We need the tub that carries a tracked pool cleaner's drive, flooded in chlorinated water; 20,000 a year. Datum: pool floor, midway between axles; x left, y rearward, z up, mm. Both sides alike unless signed.

- Axles M8: (y,z) (±91.5,90), seated at x 156
- Cross-shaft bearings 24×6: (0,106.6), mouth x 150.5; left one 1.5 deeper
- Drive gears on 8-bore bearings, 12 long from x 151: (±47.2,98.05)
- Brush-shaft bearings 21×5: (−130.1,66.8)
- Rotors 116 across, below z 28: (x,y) (±71,0); bearings 24×6 from z 42 and 76
- Suction port 70: (0,−76), top z 45
- 3.5 screws, (x,y,z): engine (−88±20,−31/−43,70.6), valve (97±13,−32.5,103), jets (±50,−32,57), roller support (±10,−136,78)
- Side screws, (y,z): cover (−105/0/105,159), fascia (−132,112/138), grille (154,84/126), brush arms (−126.3,87.7), (−109.8,60.3)
- Engine foot: edges at x −114 and y −26. Valve: a rib underneath rests at (112,−73,96.5). Brush arms: 15 thick, through the front at x ±118

One axle may take 200 N.

Cross shaft, drive gears, wheels and rotors all mesh, so their seats belong in one moulding: the tool then sets the gear centres, not the assembler. Glass-filled PBT is stiff and takes up little water, so those centres stay put when flooded.

The core forms the inside and the cavity the underside. A slide on each side forms the outer wall with its bearing seats, gear posts and axle bosses. The floor is 4.2 mm thick. The side walls grow from 2.9 mm at the top to about 4.3 mm at the floor, which gives the core its draft.

Ribs run out to each axle boss, because the wheel hangs outboard of it. The rotors turn in round recesses with 2 mm of room at the rim. Above each recess a tower holds the two spindle bearings 34 mm apart, centre to centre. Ribs tie the engine's four bosses together, and two stops fix where its foot sits. Fourteen 8 mm holes drain the floor: four in front of the front ribs, three between those and the rear cross rib, and one in each of the seven bays behind it. Without the three, the floor between the ribs would hold about a third of a litre, up to 24 mm deep. Each rear bay has its own hole because the ribs close it off from the next.

CAD program (build123d, mm):

```python
"""Chassis."""

import math
from build123d import *

WALL = 3.5
AXLE_Y, AXLE_Z = 91.5, 90
TRACK_X = 160.5
GUARD_SEAT = 4.5
BRUSH_REACH, BRUSH_DROP = 99, 31  # from the front axle; degrees below the level
SIDE_X = 156
SKIRT_Z = 152
STEM_Y = -94
PILOT = 2.9
CLEAR = 3.8
BOSS = 7.4
BEARING_D = 24
BEARING_W = 6
BEARING_GRIP = 0.08
THIN_BEARING, SMALL_BEARING = (12, 21, 5), (8, 16, 5)  # bore, outside, width
CHASSIS_X, CHASSIS_TOP, FLOOR_Z, DOME_Z, BOSS_X = 142, 166, 12, 45, 150.5
CHASSIS_SIDE = [(-149, 76), (-128, DOME_Z, 20), (-122, FLOOR_Z, 6), (102, FLOOR_Z, 70), (160, 60, 8), (161, 66)]
INTAKE_Y, INTAKE_D, FLOOR_WALL = -76, 70, 4.2
ROTOR_X = 71
ROTOR_R = 58
TOWER_TOP = 82
COVER_SCREWS = [(-105, 159), (0, 159), (105, 159)]
FASCIA_SCREWS = [(-132, 112), (-132, 138)]
GRILLE_SCREWS = [(154, 84), (154, 126)]
SUPPORT_SCREWS, SUPPORT_Z = (10, -136), 78
MODULE, CROSS_TEETH, DRIVE_TEETH, PINION_TEETH, RING_TEETH = 2, 16, 32, 15, 60
FINE_MODULE = 1.5
ARM_TEETH = 18
GEAR_X = BOSS_X + 0.5
RING_REACH = MODULE * (RING_TEETH - PINION_TEETH) / 2
CROSS_REACH = RING_REACH + MODULE * (CROSS_TEETH + DRIVE_TEETH) / 2
CROSS_RISE = math.degrees(math.acos(AXLE_Y / CROSS_REACH))
CROSS_Z = AXLE_Z + CROSS_REACH * math.sin(math.radians(CROSS_RISE))
DRIVE_Y = AXLE_Y - RING_REACH * math.cos(math.radians(CROSS_RISE))
DRIVE_Z = AXLE_Z + RING_REACH * math.sin(math.radians(CROSS_RISE))
WAVE_SPRING = 1.5
GEAR_SPAN = 12  # over the two bearings of a drive gear
END_PLAY = 0.3
COLLAR_D = 15.5
ARM_X, ARM_HALF, ARM_STEP = 118, 7.5, FINE_MODULE * ARM_TEETH
ARM_MOUNTS = (68, 16)
ENGINE_X = -88
ENGINE_FEET = (20, -31, -43)
ENGINE_FOOT_DROP = 36
FOOT_HALF = 26
PINION_BACK = 26
VALVE_X = 97
VALVE_Z = 103
VALVE_EARS = (13, 61.5)
VALVE_RIBS = (21, 35)
VALVE_RIB_H = 6.5
RING_TOP = 60
RING_LUGS = (50, -32)


def side_plane(x):
    """Sketch plane with y and z, looking along x."""
    return Plane.YZ.offset(x)


def front_plane(y):
    """Sketch plane with x and z; its normal points forward."""
    return Plane.XZ.offset(-y)


def level(z):
    return Plane.XY.offset(z)


def polar(radius, degrees):
    return radius * math.cos(math.radians(degrees)), radius * math.sin(math.radians(degrees))


def both_sides(half):
    """An outline from its right half."""
    return [*half, *((-p[0], *p[1:]) for p in reversed(half) if p[0])]


def outline(corners, grow=0.0, plane=Plane.XY):
    """A face through corners (u, v) or (u, v, radius), grown outward."""
    spots = [Vector(c[0], c[1]) for c in corners]
    sense = math.copysign(1, sum(a.cross(b).Z for a, b in zip(spots, spots[1:] + spots[:1])))
    runs = []
    for k, corner in enumerate(corners):
        come, go = (spots[k] - spots[k - 1]).normalized(), (spots[(k + 1) % len(spots)] - spots[k]).normalized()
        tip = spots[k] + (come + go).cross(Vector(0, 0, sense)) * (grow / (1 + come.dot(go)))
        turn = math.atan2(come.cross(go).Z, come.dot(go))
        if len(corner) > 2 and corner[2] and abs(turn) > 1e-3:
            radius = max(corner[2] + grow * math.copysign(1, turn * sense), 0.3)
            back = radius * math.tan(abs(turn) / 2)
            runs.append((tip - come * back, tip + (go - come).normalized() * (radius / math.cos(turn / 2) - radius), tip + go * back))
        else:
            runs.append((tip,))
    edges = []
    for run, after in zip(runs, runs[1:] + runs[:1]):
        if len(run) == 3:
            edges.append(Edge.make_three_point_arc(*run))
        if (run[-1] - after[0]).length > 1e-5:
            edges.append(Edge.make_line(run[-1], after[0]))
    face = Face(Wire(edges))
    return plane.from_local_coords(face if sense > 0 else -face)


def half_section(corners):
    """Corners (r, z) of a round piece, to revolve about z."""
    return outline(corners, plane=Plane.XZ)


def between(*faces):
    """A solid ruled from face to face."""
    return Solid.make_loft([f.outer_wire() for f in faces], ruled=True)


def prism(corners, plane, start, end, grow=0.0, draft=0.0):
    """A prism on plane(start) that runs to plane(end), its sides opening by the draft."""
    first = outline(corners, grow, plane(start))
    if not draft:
        return Solid.extrude(first, plane(end).origin - plane(start).origin)
    return between(first, outline(corners, grow + abs(end - start) * math.tan(math.radians(draft)), plane(end)))


def block(x0, x1, y0, y1, z0, z1):
    return Solid.make_box(abs(x1 - x0), abs(y1 - y0), abs(z1 - z0), Plane((min(x0, x1), min(y0, y1), min(z0, z1))))


def peg(start, end, diameter, draft=0.0):
    """A cylinder from start to end that narrows by the draft."""
    run = Vector(end) - Vector(start)
    plane = Plane(start, z_dir=run)
    if not draft:
        return Solid.make_cylinder(diameter / 2, run.length, plane)
    return Solid.make_cone(diameter / 2, diameter / 2 - run.length * math.tan(math.radians(draft)), run.length, plane)


def flipped(shape):
    """The shape on the cleaner's other side."""
    return shape.mirror(Plane.YZ)


def pair(*shapes):
    return [s for shape in shapes for s in (shape, flipped(shape))]


def rectangle(width, height, radius=0.0, u=0.0, v=0.0):
    return [(u + a * width / 2, v + b * height / 2, radius) for a, b in ((-1, -1), (1, -1), (1, 1), (-1, 1))]


def pilot(mouth, floor):
    """A cored hole for a tapping screw."""
    return peg(mouth, floor, PILOT, 0.55)


def turned(corners, at=(0, 0, 0)):
    return Solid.revolve(half_section(corners), 360, Axis.Z).moved(Location(at))


def spun(shape, *angles):
    """Copies of a shape about z."""
    return [shape.rotate(Axis.Z, a) for a in angles]


def around(count, first=0.0):
    return [first + 360 * k / count for k in range(count)]


def post(x, y, root, tip, diameter=BOSS, draft=0.7):
    """An upright boss or hole with that diameter at its tip."""
    return peg((x, y, tip), (x, y, root), diameter, -draft)


def side_boss(y, z, root, tip, diameter=BOSS, draft=1):
    return peg((tip, y, z), (root, y, z), diameter, -draft)


def bearing_seat(floor, mouth, diameter=BEARING_D):
    r, way = (diameter - BEARING_GRIP) / 2, math.copysign(0.5, mouth - floor)
    return turned([(0, floor), (r, floor), (r, mouth - way), (r + 0.5, mouth), (0, mouth)])


def bearing_post(root, shoulder, end):
    """A fixed post for small bearings, without draft on their seat; its shoulder touches the inner race only."""
    r, way = (SMALL_BEARING[0] - 0.02) / 2, math.copysign(0.4, end - shoulder)
    return turned([(0, root), (r + 1.25, root), (r + 1.1, shoulder), (r, shoulder), (r, end - way), (r - 0.4, end), (0, end)])


def inside_skirts(wall=WALL):
    return prism(both_sides([(SIDE_X + 1.6, 30), (SIDE_X - 0.9, 220)]), front_plane, -200, 200, -wall)


def wall_x(z):
    """The inner face of the chassis's side wall."""
    return CHASSIS_X - 2.9 - 0.0096 * (CHASSIS_TOP - z)


def brush_line(along, across=0.0):
    """y and z of a point of the brush arm, from the roller's axis toward the front axle."""
    a, b = polar(along - BRUSH_REACH, BRUSH_DROP), polar(across, BRUSH_DROP + 90)
    return -AXLE_Y + a[0] + b[0], AXLE_Z + a[1] + b[1]


def arm_mounts():
    return [brush_line(ARM_MOUNTS[0], s * ARM_MOUNTS[1]) for s in (1, -1)]


def tub():
    """Side view of the floor, open above."""
    return [(-156, 86.3), *CHASSIS_SIDE[1:-1], (162, 72), (200, 200), (-200, 200)]


def rotor_dome(grow=0.0):
    """The recess of a rotor, on the left."""
    r = ROTOR_R + 2 + grow
    return turned([(0, FLOOR_Z - 1), (r + 0.6, FLOOR_Z - 1), (r, DOME_Z - 3 + grow, 4 + grow), (0, DOME_Z - 3 + grow)], (ROTOR_X, 0, 0))


def on_wall(y, z):
    """z of the place runs along x."""
    return Plane.YZ.shift_origin((0, y, z)).location


def cross_seat(side):
    return BOSS_X - BEARING_W - WAVE_SPRING * (side > 0)


def side_holes(side, reach=170):
    """Holes and bearing seats of a wall. The left seat of the cross shaft is deeper by the wave spring."""
    through = lambda y, z, d: peg((130, y, z), (reach, y, z), d)
    blind = lambda y, z, end: peg((end, y, z), (reach, y, z), PILOT - 0.3, -0.55)
    brush, (_, thin, width) = brush_line(2 * ARM_STEP), THIN_BEARING
    holes = [*(through(s * AXLE_Y, AXLE_Z, 8.2) for s in (1, -1)), through(0, CROSS_Z, 19), through(*brush, thin - 3),
             on_wall(0, CROSS_Z) * bearing_seat(cross_seat(side), BOSS_X), on_wall(*brush) * bearing_seat(BOSS_X - width, BOSS_X, thin),
             *(through(y, z, CLEAR) for y, z in GRILLE_SCREWS + arm_mounts()),
             *(blind(y, z, CHASSIS_X - 0.5) for y, z in COVER_SCREWS + FASCIA_SCREWS), *(blind(s * DRIVE_Y, DRIVE_Z, CHASSIS_X) for s in (1, -1))]
    return holes if side > 0 else [flipped(hole) for hole in holes]


def valve_ears():
    return [(VALVE_X + s * VALVE_EARS[0], STEM_Y + VALVE_EARS[1]) for s in (1, -1)]


def engine_feet():
    half, *rows = ENGINE_FEET
    return [(ENGINE_X + s * half, y) for s in (1, -1) for y in rows]


def arm_slots():
    return pair(prism(rectangle(2 * ARM_HALF + 1, 40, 0, ARM_X, -140), level, 42, 80, 0, 0.6))


def drains():
    """At least one for each part of the floor that the ribs close off."""
    return [(0, 60), (0, 84), *((s * x, y) for s in (1, -1) for x, y in ((70, -104), (100, -96), (120, -65), (48, 84), (94, 84), (126, 84)))]


front_top, rear_top = CHASSIS_SIDE[0], CHASSIS_SIDE[-1]
with BuildPart() as chassis:
    # Floor with its sloping ends, and the side walls
    add(prism([*CHASSIS_SIDE, (160, SKIRT_Z - 1), (147, SKIRT_Z - 1), (147, CHASSIS_TOP), (-140, CHASSIS_TOP, 5), (-142, front_top[1])], side_plane, -CHASSIS_X, CHASSIS_X))
    between_walls = prism(both_sides([(wall_x(0), 0), (wall_x(200), 200)]), front_plane, -200, 200)
    room = prism(tub(), side_plane, -150, 150, -FLOOR_WALL) + block(-150, 150, -200, -100, front_top[1], 200) + block(-150, 150, 100, 200, rear_top[1], 200)
    add(between_walls & room, mode=Mode.SUBTRACT)
    # Rotor recesses with their bearing towers, and the intake
    above_floor = block(-150, 150, -200, 200, FLOOR_Z, DOME_Z)
    add(pair(rotor_dome(3.2) & above_floor, post(ROTOR_X, 0, DOME_Z - 1, TOWER_TOP, BEARING_D + 4.6, 0.55)))
    add(post(0, INTAKE_Y, FLOOR_Z + 1, DOME_Z, INTAKE_D + 5.4, 0.55))
    add(turned([(0, FLOOR_Z), (INTAKE_D / 2 + 3.5, FLOOR_Z), (INTAKE_D / 2 + 0.3, FLOOR_Z + 3.5, 4), (INTAKE_D / 2, DOME_Z), (0, DOME_Z)], (0, INTAKE_Y, 0)), mode=Mode.SUBTRACT)
    add(pair(rotor_dome()), mode=Mode.SUBTRACT)
    add(pair(post(ROTOR_X, 0, DOME_Z, TOWER_TOP - BEARING_W, 21, 0.55), Pos(ROTOR_X, 0) * bearing_seat(TOWER_TOP - BEARING_W, TOWER_TOP),
             Pos(ROTOR_X, 0) * bearing_seat(DOME_Z - 3 + BEARING_W, DOME_Z - 3)), mode=Mode.SUBTRACT)
    # Bosses for the engine, the jet ring, the valve and the roller's centre support
    short = [*((x, y, CROSS_Z - ENGINE_FOOT_DROP) for x, y in engine_feet()), *((s * RING_LUGS[0], RING_LUGS[1], RING_TOP - 3) for s in (1, -1))]
    add([post(x, y, DOME_Z - 1, top) for x, y, top in short])
    # Ribs tie the engine's bosses together; its foot goes against two stops, which set the depth of the bevel mesh
    seat, (half, rear_row, front_row) = CROSS_Z - ENGINE_FOOT_DROP, ENGINE_FEET
    ties = [(2 * half, 2, ENGINE_X, rear_row, seat - 0.5), *((2, 12, ENGINE_X + s * half, (rear_row + front_row) / 2, seat - 0.5) for s in (1, -1)),
            (7, 2, ENGINE_X - FOOT_HALF + 1, rear_row - 2, seat - 0.5), (2, 7, ENGINE_X, rear_row + 3.5, seat - 0.5),
            (2.4, 9, ENGINE_X - FOOT_HALF - 1.3, rear_row - 2, seat + 2.5), (20, 2.4, ENGINE_X, 1.3 - PINION_BACK, seat + 2.5)]
    add([prism(rectangle(w, h, 0, u, v), level, top, DOME_Z - 1, 0, 0.55) for w, h, u, v, top in ties])
    add([pilot((x, y, top), (x, y, DOME_Z)) for x, y, top in short], mode=Mode.SUBTRACT)
    add([post(x, y, DOME_Z - 2, VALVE_Z, 8.4, 1.2) for x, y in valve_ears()])
    add([hole for x, y in valve_ears() for hole in (pilot((x, y, VALVE_Z), (x, y, VALVE_Z - 12)), post(x, y, DOME_Z - 4, VALVE_Z - 14.5, 4.2, 1.2))], mode=Mode.SUBTRACT)
    add(pair(post(*SUPPORT_SCREWS, DOME_Z, SUPPORT_Z) & prism(tub(), side_plane, -150, 150, -1.6)))
    add(pair(pilot((*SUPPORT_SCREWS, SUPPORT_Z), (*SUPPORT_SCREWS, SUPPORT_Z - 14))), mode=Mode.SUBTRACT)
    # Rest under the valve, for the push that seats the hose connector
    add(prism(rectangle(2.6, 14, 0, VALVE_X + 15, STEM_Y + VALVE_RIBS[0] - 4), level, VALVE_Z - VALVE_RIB_H, FLOOR_Z + 1, 0, 0.55))
    # Floor ribs
    ribs = [prism(rectangle(w, h, 0, u, v), level, top, FLOOR_Z + 1, 0, 0.6) for w, h, u, v, top in
            [(2 * CHASSIS_X - 5, 2.6, 0, 74, 40), *((2.6, 60, s * x, 103, 40) for s in (1, -1) for x in (25, 72, 115)), *((103, 2.6, s * 88, INTAKE_Y - 6, 40) for s in (1, -1))]]
    add([rib & prism(tub(), side_plane, -150, 150, -1.6) for rib in ribs])
    # Drain holes, and slots for the brush arms
    add([peg((x, y, FLOOR_Z), (x, y, FLOOR_Z + 7), 8, 1) for x, y in drains()], mode=Mode.SUBTRACT)
    add(arm_slots(), mode=Mode.SUBTRACT)
    # Outer bosses: axles, gear posts, bearings, and screws of the covers
    root, bosses = CHASSIS_X - 0.5, []
    for s in (1, -1):
        bosses.append(side_boss(s * AXLE_Y, AXLE_Z, root, TRACK_X - GUARD_SEAT, COLLAR_D))
        bosses += [on_wall(s * AXLE_Y, AXLE_Z) * rib for rib in
                   spun(between(outline(rectangle(17, 2.6, 0, 13, 0), 0, level(root)), outline(rectangle(3, 2, 0, 6, 0), 0, level(TRACK_X - GUARD_SEAT - 0.5))), *around(4, 45 - s * CROSS_RISE))]
        bosses.append(on_wall(s * DRIVE_Y, DRIVE_Z) * bearing_post(root, GEAR_X, GEAR_X + GEAR_SPAN + END_PLAY))
    bosses += [side_boss(0, CROSS_Z, root, BOSS_X, BEARING_D + 5.4), side_boss(*brush_line(2 * ARM_STEP), CHASSIS_X, BOSS_X, THIN_BEARING[1] + 4.6)]
    bosses += [side_boss(y, z, root, SIDE_X) & inside_skirts() for y, z in COVER_SCREWS] + [side_boss(y, z, root, SIDE_X - WALL - 0.05) for y, z in FASCIA_SCREWS]
    bosses += [prism(rectangle(w, h, 0, u, v), side_plane, BOSS_X - 1, root, 0, 1) for w, h, u, v in
               [(235, 2.4, 0, 30), (260, 2.4, 10, 128), *((2.4, 98, y, 79) for y in (-64, -27, 27, 64))]]
    add(pair(*bosses))
    add([*side_holes(1), *side_holes(-1)], mode=Mode.SUBTRACT)

result = chassis.part
```
